In a two-armed gripper, one arm is moved by a cam and pushes the other open through this part, which is bolted on top of the second arm's crank. Taking the first 1/4 in bolt as origin, the second is at (-10.9, 13.5) mm, and the first arm brings a 9.5 mm bronze sleeve, 4.8 mm long, whose centre stays at x = -38 while it slides between y = -5.8 and 5.6. The push along x is about 60 N from the springs and some 430 N if a cup is caught; six are needed a year, for wet outdoor work.

The sleeve only has to push, so the finger ends in a straight flank and does not reach round it. The flank lies at x = -33.25, which is 38 mm less the sleeve's radius. It is 22 mm high with 2 mm corners, so 18 mm stays flat for the 11.4 mm that the sleeve slides.

Two bolts stop the finger from turning when the sleeve pushes off centre. Round each of the 6.5 mm holes the plate has an 11 mm radius, and the shape between them is filled.

It is laser-cut from 3 mm steel, where even 430 N, pushing 5.8 mm off the middle of the 22 mm width, makes only 17 MPa: 7 MPa of compression and 10 MPa of bending. The flank is cut with stock and then milled, because the bronze slides on it and its position sets how far the second arm opens.

CAD program (build123d, mm):

```python
"""Upper finger."""

from build123d import *

PLATE_T = 3
CRANK_TIP = (7, 50.8)
FINGER_PIN = (-9, 44)
FINGER_R = 11
FINGER_CORNER_R = 2
FINGER_L, FINGER_ANGLE, FINGER_TRAVEL, FINGER_WALL, FINGER_PLAY = 38, 28, 14, 3.5, 0.25
LINK_BOLT_HOLE = 6.5
SLEEVE_D = 9.5
CUT = Mode.SUBTRACT
FINGER_FLANK, FINGER_SLOT_W = SLEEVE_D / 2 - FINGER_L, SLEEVE_D + FINGER_PLAY
FINGER_BOLTS = [Vector(), Vector(FINGER_PIN[0] - CRANK_TIP[0], CRANK_TIP[1] - FINGER_PIN[1]).rotate(Axis.Z, -FINGER_ANGLE)]
slotted = False

with BuildPart() as plate:
    with BuildSketch() as outline:
        Rectangle(-FINGER_FLANK, 2 * FINGER_R, align=(Align.MAX, Align.CENTER))
        SlotCenterPoint(FINGER_BOLTS[1] / 2, FINGER_BOLTS[1], 2 * FINGER_R)
        if slotted:
            with Locations((FINGER_FLANK - FINGER_SLOT_W / 2, 0)):
                SlotCenterToCenter(FINGER_TRAVEL, FINGER_SLOT_W + 2 * FINGER_WALL, rotation=90)
                SlotCenterToCenter(FINGER_TRAVEL, FINGER_SLOT_W, rotation=90, mode=CUT)
        else:
            fillet(outline.vertices().group_by(Axis.X)[0], FINGER_CORNER_R)
        with Locations(*FINGER_BOLTS):
            Circle(LINK_BOLT_HOLE / 2, mode=CUT)
    extrude(amount=PLATE_T)

result = plate.part
```
